One pin across the low chassis of a transport robot carries both suspension rockers. From the robot's centreline outward, each side has a 10 mm clamp collar of 16 mm bore starting 56 mm out, a rocker 28 mm wide centred at 81.5 mm on two plain bushes of 16 mm bore, and a welded seat of 16 mm bore from 97 to 111 mm. Covers close the seats at 111 mm. A threaded M5 hole comes down into each seat at 102 mm. Each rocker loads the pin with 1,250 N and swings up to 2.75°. The pin goes in from one side through all of these, and must come out again for service. 150 are needed yearly.

The load acts 22.5 mm from the middle of each seat, so bending is 1,250 x 22.5 = 28 N m. On a 16 mm pin that is 70 MPa, which leaves a large reserve for shocks in tempered 42CrMo4.

The same diameter has to slide through seats, bushes and collars, so the pin is plain bright bar, turned only at its ends and then ground centreless to 15.97 mm. It is 221.6 mm long, 0.2 mm short of the covers at each end, with 1 mm chamfers to find the bushes.

Set screws in the M5 holes keep it from turning and sliding. Their points raise burrs, and burrs on the full diameter would score the bushes when the pin is drawn out. So each screw bears in a neck of 15.2 mm, 4 mm wide at 102 mm from the middle, with tapered flanks. The necks lie inside the seats, outboard of the greatest bending.

The model, in CadQuery:

```python
"""Pivot pin."""

import cadquery as cq

PLATE_T = 4
WALL_X = 107
WALL_OUT = WALL_X + PLATE_T
PIVOT_D = 16
CHEEK_T = 10

PIN_D = PIVOT_D - 0.03  # f7
PIN_LOCK_X, NECK_D, NECK_W = WALL_X - CHEEK_T / 2, 15.2, 4  # the set screws bear in necks, so that their burrs pass the bushes
PIN_NECK = [(PIN_D, PIN_LOCK_X - NECK_W / 2 - 1), (NECK_D, PIN_LOCK_X - NECK_W / 2), (NECK_D, PIN_LOCK_X + NECK_W / 2), (PIN_D, PIN_LOCK_X + NECK_W / 2 + 1)]
PIN_END = WALL_OUT - 0.2
PIN_HALF = PIN_NECK + [(PIN_D, PIN_END - 1), (PIN_D - 2, PIN_END)]
PIN_OUTSIDE = [(d, -z) for d, z in reversed(PIN_HALF)] + PIN_HALF

result = (
    cq.Workplane("XZ")
    .polyline([(0, -PIN_END), *[(d / 2, z) for d, z in PIN_OUTSIDE], (0, PIN_END)])
    .close()
    .revolve(360, (0, 0, 0), (0, 1, 0))
)
```
